A robot's track sprocket is held on its shaft by one large nut. Between the sprocket's hub and the outer bearing there is a gap that must be filled solidly, and the shaft seal needs something to run on.

- Shaft: 40.02 mm across. Measured from the outer face of the bearing's outer ring, this diameter ends at 18.25 mm, where the shaft steps down to 35. The 35 mm part ends in a shoulder 1 mm inside the hub's outer end, on which the nut's washer sits.
- Hub face: 20.25 mm from the same face.
- Bearing: 30208, 19.75 mm wide overall. Its inner ring, which takes the nut's force, is only 18 mm wide and ends 1.75 mm further in.
- Nut force passing through: 90 kN.
- Seal: double lip, for a 50 mm running surface, sitting between 10.75 and 18.75 mm. It is already fitted when this part slides in, bearing end first.
- No water may creep along the shaft into the bearing.
- Speed 120 rpm, in mud and hose water.
- 120 needed each year.

It is a sleeve, 22 mm long and 50 mm outside, that works as a strut and a seal track at once. I turn it from 42CrMo4, induction harden the track to 55 HRC against the mud, and plunge-grind it to Ra 0.2 to 0.8, since the spiral marks of turning would pump water under the lip. Then I plate it with nickel, because it runs wet.

Its length is the distance from inner ring to hub: 20.25 + 1.75 = 22 mm. A sleeve that ended level with the outer ring, at 20.25 mm, would be 1.75 mm too short. The nut would draw the hub in by 1 mm, and then its washer would stop on the shaft's shoulder. The other 0.75 mm would stay as play: the 90 kN would never reach sleeve and inner ring, and the loose hub could slide in to 18.5 mm, 0.25 mm into the seal, which ends at 18.75.

The bore is 40.1 mm, so it slides over the shaft by hand. That leaves a leak path, which an O-ring of 1.8 mm cord closes. Its groove is 42.9 mm across and centred 13 mm from the outer ring's face, well on the 40 mm part of the shaft. From the sleeve's bearing end, that is 14.75 mm. The gland is (42.9 - 40.02) / 2 = 1.44 mm deep, which squeezes the cord by 20%.

The smallest section is the bearing end, between its taper and the bore's chamfer: π/4 × (46.5² - 41.1²) = 372 mm², so 90 kN makes 242 MPa, which this steel carries easily.

The bearing end tapers outside from 50 to 46.5 mm over its last 3.25 mm, at 28°, to open the seal's lips. A 1 mm chamfer, at 45° and from 48 mm, would be too steep and short, and might fold a lip. The other edges get 0.5 mm.

The model, in build123d:

```python
"""Hub spacer.  The lip seal runs on it, and an O-ring seals its bore. z = 0 is the outer face of the bearing's outer ring."""

from math import acos, sin, tan
from build123d import *

TAPER_W, RING_W = 19.75, 18  # the bearing overall, and its inner ring
TAPER_SEATS = (12, 72)
HUB_SEAT = 112
SPACER_D, HUB_FACE, SPACER_SEAL = 50, HUB_SEAT - TAPER_SEATS[1] - TAPER_W, 13
BEARING_END = RING_W - TAPER_W  # on the inner ring, which ends further in than the outer
LEAD_IN = (46.5, 3.25)  # opens the seal's lips: diameter at the end, and length


def outline(points):
    """A face through (x, y) corners; a third number rounds the corner, or chamfers it if negative."""
    corners = [Vector(p[0], p[1]) for p in points]
    cuts = []
    for k, (p, here) in enumerate(zip(points, corners)):
        back, on = (corners[k - 1] - here).normalized(), (corners[(k + 1) % len(points)] - here).normalized()
        size, half = (p[2] if len(p) > 2 else 0), acos(max(-1, min(1, back.dot(on)))) / 2
        reach = size / tan(half) if size > 0 else -size
        cuts.append((here + back * reach, here + (back + on).normalized() * (size / sin(half) - size) if size > 0 else None, here + on * reach))
    edges = []
    for (a, middle, b), after in zip(cuts, cuts[1:] + cuts[:1]):
        if (a - b).length > 1e-6:
            edges.append(Edge.make_line(a, b) if middle is None else Edge.make_three_point_arc(a, middle, b))
        if (b - after[0]).length > 1e-6:
            edges.append(Edge.make_line(b, after[0]))
    return Face(Wire(edges))


def turned(profile, mode=Mode.ADD, on=Plane.XY):
    """Revolves (diameter, z) corners about z; a third number rounds or chamfers as in outline."""
    section = outline([(p[0] / 2, *p[1:]) for p in profile]).moved(Plane.XZ.location)
    add(Solid.revolve(section, 360, Axis.Z).moved(on.location), mode=mode)


with BuildPart() as part:
    bore, a, b = 40.1, SPACER_SEAL - 1.2, SPACER_SEAL + 1.2
    turned([(bore, BEARING_END, -0.5), (LEAD_IN[0], BEARING_END), (SPACER_D, BEARING_END + LEAD_IN[1]), (SPACER_D, HUB_FACE, -0.5), (bore, HUB_FACE, -0.5),
            (bore, b), (42.9, b), (42.9, a), (bore, a)])

result = part.part
```
